A printed nylon propeller stem on an amphibious robot needs a hard running surface, because it turns at up to 1,900 rpm in silty water. The stem's core is 5.2 mm across and rises 12.1 mm from a 7 mm collar. Counted up from that collar, polymer bushes for a 6 mm h9 shaft lie at 0.3 to 3.3 mm and 9.7 to 12.1 mm, and a gear with a 6.03 mm bore sits between them, held by a 1.5 mm spring pin through gear and stem at 8.0 mm. The bushes press with up to about 4 N, and forty stems a year need one.

Sintered nylon is too rough to run in a plain bush, and silt would wear it further. Stainless steel 304 is hard enough and doesn't rust. It is sold as bright drawn tube of 6 mm. Common tube can be 0.1 mm over size, which would jam in the bushes and the gear, so it is ordered to h9 or picked out with a micrometer, at 5.97 to 6.00 mm. The running surface then needs no machining. Forty sleeves take about half a metre of it.

The tube's wall is 0.3 mm. That leaves most of the section to the nylon core, and 0.1 mm all round for the epoxy that bonds the two. The sleeve is sawn to 12.1 mm, so it stands on the collar and ends flush with the stem, and one piece serves both bushes and the gear.

A 1.5 mm hole is drilled across it, 8.0 mm from the lower end. It is lined up with the stem's hole while the glue is wet, so that the spring pin carries the torque past the bond. Tumbling takes off the burrs, which would score the bushes.

The model, in OpenSCAD:

```openscad
// Stem sleeve. Its lower end, which stands on the collar, is at z = -5.6.

$fn = 96;

beam_bottom = -3.5;
beam_top = 6.5;
beam_wall = 1.3;
stem_boss_h = 1.8;
end_play = 0.2;
gear_z = beam_bottom + beam_wall + end_play;
cross_pin_d = 1.5;
cross_pin_z = 4.4;
sleeve_d = 6;
sleeve_wall = 0.3;
collar_z = beam_bottom - stem_boss_h - 0.3;
eps = 0.01;

difference() {
    translate([0, 0, collar_z])
        linear_extrude(beam_top - collar_z)
            difference() {
                circle(d = sleeve_d);
                circle(d = sleeve_d - 2 * sleeve_wall);
            }
    translate([0, 0, gear_z + cross_pin_z])
        rotate([0, 90, 0])
            cylinder(d = cross_pin_d, h = sleeve_d + 1, center = true);
}
```
